This part joins a robot's forearm reducer to its wrist fork, turns with them, and takes 500 N m of bending at its bearing and 98 N m of twist. From the reducer's output face, which has an 80 mm pilot and six M5 threads on a 69 mm circle, a bearing of 95 mm bore lies at 31 to 44 mm, flush with the end of a 136 mm barrel; a 53 mm pipe from behind ends at 18 mm and is held here. The fork's face lies at 279 mm, with a recess 92 mm across and 5 mm deep and six M5 threads on a 109.5 mm circle, leaning 7° so that a straight driver 30 mm across passes the barrel; a 4 mm pin clocks each end, and cables need 75 mm clear inside. To find the joint's zero, a two-pin gauge drops into a 4 mm hole in the barrel and one in this part, 54 mm from the output face and on the side of the rear pin. Low mass counts, and 300 are built a year.

The part is wide at both ends and hollow between, which suits a sand casting on one core; A356 keeps it light.

At the rear a 16 mm floor takes the reducer's screws and the pipe, and a 4 mm recess fits the pilot. A pocket turned only as deep as the screws' heads, 5 mm, would let them pass the cast wall above it with 0.4 mm, less than a sand core may wander. So the cutter of the 80 mm pocket round them runs 35 mm up from the floor, to where the core widens, which leaves them 1.2 mm. It cuts the lowest 19 mm; above that the core's draft is already wider, and it takes off only what a core out of place leaves in the way. Next comes a turned journal of 95.02 mm, a light press in the bearing. The weakest ring, 91 mm outside and at most 82 mm inside, has a section modulus of 25,200 mm³: 500,000 / 25,200 = 20 MPa.

Ahead of the barrel the skin narrows from 121 to 100 mm with walls of about 6 mm, then flares to a flange 126 mm across and 10 mm thick. A 4 mm spigot centres the fork.

The flare would block the fork's screws, so six scallops, 48 mm across, follow their 7° lean and let head and driver in.

Both ends are turned; holes and scallops follow.

The part in CadQuery (millimetres):

```python
"""Forearm tube, along z: the reducer's output face is z = 121, and the fork's face z = 400."""

import math
import cadquery as cq

LEAD = 0.5  # lead-in chamfer of bores, spigots and shaft ends
PLAY = 0.04  # spigots in their pilots, taken off the spigot
N7 = 0.02  # interference of pressed bearing rings
CLEARANCE = {3: 3.4, 4: 4.5, 5: 5.5, 6: 6.6, 8: 9, 10: 11, 16: 18}
DRILL_POINT = 140
SMALL_DOWEL = (4, 10)
GAUGE_PIN = (4, 6)


def spun(points):
    """A body of revolution about z from (diameter, z) corners."""
    return cq.Workplane("XZ").polyline([(d / 2, z) for d, z in points]).close().revolve(360, (0, 0, 0), (0, 1, 0))


def point_of(d, angle=DRILL_POINT):
    """The height of a drill's point."""
    return d / 2 / math.tan(math.radians(angle / 2))


def dowel_hole(d, length):
    """A reamed hole along z; half of the pin's length lies on each side of the face."""
    depth = length / 2 + 0.2 * d
    tip = depth + point_of(d)
    return spun([(0, -tip), (d, -depth), (d, depth), (0, tip)])


OUTPUT_PILOT = 4  # depth of the recess that centres a link on a hollow unit's output
OUTPUT_D = 80
BARREL_END = 165
J4_BEARING = (95, 120, 13)  # a sealed 6819 in the mouth of the barrel; with the reducer's bearing it takes the forearm's moment, 11 kN at 500 N m
J4_OUTPUT_X = 121
TUBE_END, TUBE_SPIGOT_D, TUBE_FLANGE_D, TUBE_FLANGE_T = 400, 92, 126, 10
TUBE_SHOULDER = BARREL_END + 2
TUBE_SKIN = [(121, TUBE_SHOULDER + 1), (119, 210), (108, 262), (100, 315), (102, 345), (116, 378), (TUBE_FLANGE_D + 4, TUBE_END - TUBE_FLANGE_T)]  # (diameter, z)
J4_JOURNAL_D, J4_PIPE_D, TUBE_FLOOR_T, TUBE_BORE = J4_BEARING[0] + N7, 53, 16, 80
FORK_LEAN = 7  # the fork's screws lean outward, so that a straight driver 30 mm across clears tube and barrel
SCALLOP_D, SCALLOP_L, SCALLOP_OFF = 48, 50, 18  # for the heads of the fork's screws; its axis lies outside the screw's
TUBE_START = J4_OUTPUT_X - OUTPUT_PILOT
TUBE_FLOOR = J4_OUTPUT_X + TUBE_FLOOR_T
BEARING_STEP = BARREL_END - J4_BEARING[2] - 2
SPIGOT = TUBE_SPIGOT_D - PLAY

# turned outlines (diameter, z)
TUBE_REAR = [
    (0, TUBE_START),
    (91 - 2 * LEAD, TUBE_START),
    (91, TUBE_START + LEAD),
    (91, BEARING_STEP),
    (J4_JOURNAL_D - 2 * LEAD, BEARING_STEP),
    (J4_JOURNAL_D, BEARING_STEP + LEAD),
    (J4_JOURNAL_D, BARREL_END),
    (101 - 2 * LEAD, BARREL_END),
    (101, BARREL_END + LEAD),
    (101, TUBE_SHOULDER),
    (TUBE_SKIN[0][0], TUBE_SHOULDER),
    TUBE_SKIN[0],
]
TUBE_FRONT = [
    TUBE_SKIN[-1],
    (TUBE_SKIN[-1][0], TUBE_END),
    (SPIGOT, TUBE_END),
    (SPIGOT, TUBE_END + 4 - LEAD),
    (SPIGOT - 2 * LEAD, TUBE_END + 4),
    (0, TUBE_END + 4),
]

tube = (
    cq.Workplane("XZ")
    .polyline([(d / 2, z) for d, z in TUBE_REAR])
    .spline([(d / 2, z) for d, z in TUBE_SKIN])
    .polyline([(d / 2, z) for d, z in TUBE_FRONT])
    .close()
    .revolve(360, (0, 0, 0), (0, 1, 0))
)

# rim of the flange, with its outer edge broken
tube = tube.cut(spun([
    (TUBE_FLANGE_D, TUBE_END - 25),
    (140, TUBE_END - 25),
    (140, TUBE_END + LEAD),
    (TUBE_FLANGE_D - 4 * LEAD, TUBE_END + LEAD),
    (TUBE_FLANGE_D, TUBE_END - LEAD),
]))

# cast core
hole = J4_PIPE_D - 7
core = [
    (0, 90), (hole, 90), (hole, TUBE_FLOOR + 2), (TUBE_BORE - 2, TUBE_FLOOR + 2),
    (82, TUBE_SHOULDER + 6), (107, TUBE_SHOULDER + 18), (106, 210), (87, 310), (88, 350),
    (TUBE_BORE + 2, TUBE_END - 10), (TUBE_BORE + 2, TUBE_END + 40), (0, TUBE_END + 40), (0, 90),
]
core_section = (
    cq.Sketch()
    .polygon([(d / 2, z) for d, z in core])
    .vertices(cq.selectors.NearestToPointSelector((107 / 2, TUBE_SHOULDER + 18, 0)))
    .fillet(6)
    .reset()
    .vertices(cq.selectors.NearestToPointSelector((87 / 2, 310, 0)))
    .fillet(100)
    .reset()
)
tube = tube.cut(cq.Workplane("XZ").placeSketch(core_section).revolve(360, (0, 0, 0), (0, 1, 0)))

# pilot on the reducer's output, and the bore for the pipe
tube = tube.cut(spun([
    (0, TUBE_START),
    (OUTPUT_D + 2 * LEAD, TUBE_START),
    (OUTPUT_D, TUBE_START + LEAD),
    (OUTPUT_D, J4_OUTPUT_X),
    (J4_PIPE_D + 2 * LEAD, J4_OUTPUT_X),
    (J4_PIPE_D, J4_OUTPUT_X + LEAD),
    (J4_PIPE_D, TUBE_FLOOR + 5),
    (0, TUBE_FLOOR + 5),
]))

# up to where the core widens, so that the screws' heads pass
floor = cq.Workplane("XY", origin=(0, 0, TUBE_FLOOR))
tube = tube.cut(floor.circle(TUBE_BORE / 2).extrude(35))

# screws to the reducer's output
tube = tube.cut(floor.polarArray(69 / 2, 0, 360, 6).circle(CLEARANCE[5] / 2).extrude(-TUBE_FLOOR_T))

# screws to the fork, with scallops for their heads
lean = math.radians(FORK_LEAN)
seat = cq.Workplane(cq.Plane(
    origin=(112 / 2, 0, TUBE_END - TUBE_FLANGE_T),
    xDir=(math.cos(lean), 0, math.sin(lean)),
    normal=(math.sin(lean), 0, -math.cos(lean)),
))
scallop = seat.moveTo(SCALLOP_OFF, 0).circle(SCALLOP_D / 2).extrude(SCALLOP_L)
screw_hole = seat.circle(CLEARANCE[5] / 2).extrude(-(TUBE_FLANGE_T / math.cos(lean) + 5 * math.tan(lean)))
for k in range(6):
    angle = 30 + 60 * k
    tube = tube.cut(scallop.rotate((0, 0, 0), (0, 0, 1), angle))
    tube = tube.cut(screw_hole.rotate((0, 0, 0), (0, 0, 1), angle))

# dowels in the output's and the fork's faces, and the gauge pin in the skin
tube = tube.cut(dowel_hole(*SMALL_DOWEL).translate((0, 35, J4_OUTPUT_X)))
tube = tube.cut(dowel_hole(*SMALL_DOWEL).translate((56, 0, TUBE_END)))
tube = tube.cut(
    dowel_hole(*GAUGE_PIN)
    .rotate((0, 0, 0), (1, 0, 0), 90)
    .translate((0, TUBE_SKIN[0][0] / 2, TUBE_SHOULDER + 8))
)

result = tube
```
